Cover over the rear of a punch press frame, carrying a raised hood. y runs back from the frame's near end, x from its middle, z from the floor.
- Frame: 800 mm wide, top at z 1,992.
- Seats: four spacers, tops at z 2,072, tapped M6, at x ±347, y 2,540 and 4,430.
- The cover ahead ends at y 2,418.5. Its profile must continue: sides at x ±400 up to z 2,031, then a bevel to x ±357 at z 2,074.
- A cabinet begins at y 4,550.
- Hood: about 30 kg, standing on the cover with its sides at x ±340.
- An oil cooler, 440 wide and 610 long about y 3,210, stands up to z 2,162. Motor cables come up as far back as y 4,355.
- Cover and hood lift off together for service.
- 60 a year.

The cooler stands 88 mm higher than this roof, so the cover is really a frame round a large opening, with the hood closing it. The opening is 592 x 1,970 mm. It passes the cooler with 76 mm on each side when the cover is lifted, and reaches back past the motor cables.

What remains beside the opening is a flat strip 61 mm wide. The hood's sides stand on it at x 340, just inside the screw heads. A strip of 2 mm sheet would sag over the 1,890 mm between screws, but here it runs on into the bevel and a 37 mm skirt, and these folds stiffen it.

The skirt stops 2 mm above the frame, so the cover rests on its four spacers only. With 1.5 mm taken off at each end, it comes out without catching its neighbours.

Laser-cut and bent DC01 suits 60 a year, since it needs no tool of its own. It is welded to the hood and powder-coated.

CAD program (FreeCAD, mm):

```python
"""Rear roof cover."""

import FreeCAD as App
import Part
from FreeCAD import Vector
from math import cos, radians, tan


def symmetric(half):
    """An outline from its right half."""
    return [*half, *((-x, z) for x, z in reversed(half))]


CLEARANCE = {6: 6.6}
SKIN, SKIN_R = 2, 4  # covers and panels, and the inner radius of their bends
FRAME_HALF = 400
FRAME_LENGTH = 4550
FRAME_TOP = 1992
HOOD_CHAMFER = 43
ROOF_Z = 2074
HOOD_GAP = 2
HOOD_HALF = FRAME_HALF - HOOD_CHAMFER
ROOF_SEAM_Y = (2420, FRAME_LENGTH)
HOOD_SCREW_X = (-694 / 2, 694 / 2)
SCREW_D, SCREW_LENGTH = 6, 12
RAM_HOOD_HALF = 296
HALF_BEND = radians(45 / 2)


def bent(section, y, radius):
    """The edges of an open section (x, z) with its 45 degree bends rounded."""
    points = [Vector(x, y, z) for x, z in section]
    edges, start = [], points[0]
    for before, corner, after in zip(points, points[1:], points[2:]):
        a = (before - corner).normalize()
        b = (after - corner).normalize()
        inward = (a + b).normalize()
        back = radius * tan(HALF_BEND)
        p, q = corner + a * back, corner + b * back
        mid = corner + inward * (radius / cos(HALF_BEND) - radius)
        edges.append(Part.LineSegment(start, p).toShape())
        edges.append(Part.Arc(p, mid, q).toShape())
        start = q
    edges.append(Part.LineSegment(start, points[-1]).toShape())
    return edges


def roof_cover():
    y0, y1 = ROOF_SEAM_Y[0] + 1.5, ROOF_SEAM_Y[1] - 1.5
    shift = SKIN * tan(HALF_BEND)
    outer = symmetric([(FRAME_HALF, FRAME_TOP + HOOD_GAP), (FRAME_HALF, ROOF_Z - HOOD_CHAMFER), (HOOD_HALF, ROOF_Z)])
    inner = symmetric([
        (FRAME_HALF - SKIN, FRAME_TOP + HOOD_GAP),
        (FRAME_HALF - SKIN, ROOF_Z - HOOD_CHAMFER - shift),
        (HOOD_HALF - shift, ROOF_Z - SKIN),
    ])
    inner.reverse()

    def edge(a, b):
        return Part.LineSegment(Vector(a[0], y0, a[1]), Vector(b[0], y0, b[1])).toShape()

    profile = Part.Wire([
        *bent(outer, y0, SKIN_R + SKIN),
        edge(outer[-1], inner[0]),
        *bent(inner, y0, SKIN_R),
        edge(inner[-1], outer[0]),
    ])
    cover = Part.Face(profile).extrude(Vector(0, y1 - y0, 0))
    holes = [
        Part.makeCylinder(CLEARANCE[SCREW_D] / 2, SCREW_LENGTH + 1, Vector(x, y, ROOF_Z - SCREW_LENGTH))
        for x in HOOD_SCREW_X
        for y in (ROOF_SEAM_Y[0] + 120, ROOF_SEAM_Y[1] - 120)
    ]
    return cover.cut(holes)


part = roof_cover()

# open to the ram hood
opening = Part.makeBox(
    2 * RAM_HOOD_HALF,
    ROOF_SEAM_Y[1] - ROOF_SEAM_Y[0] - 2 * 80,
    10,
    Vector(-RAM_HOOD_HALF, ROOF_SEAM_Y[0] + 80, ROOF_Z - 5),
)
opening = opening.makeFillet(30, [e for e in opening.Edges if e.BoundBox.ZLength > 9])

result = part.cut(opening)
Part.show(result)
```
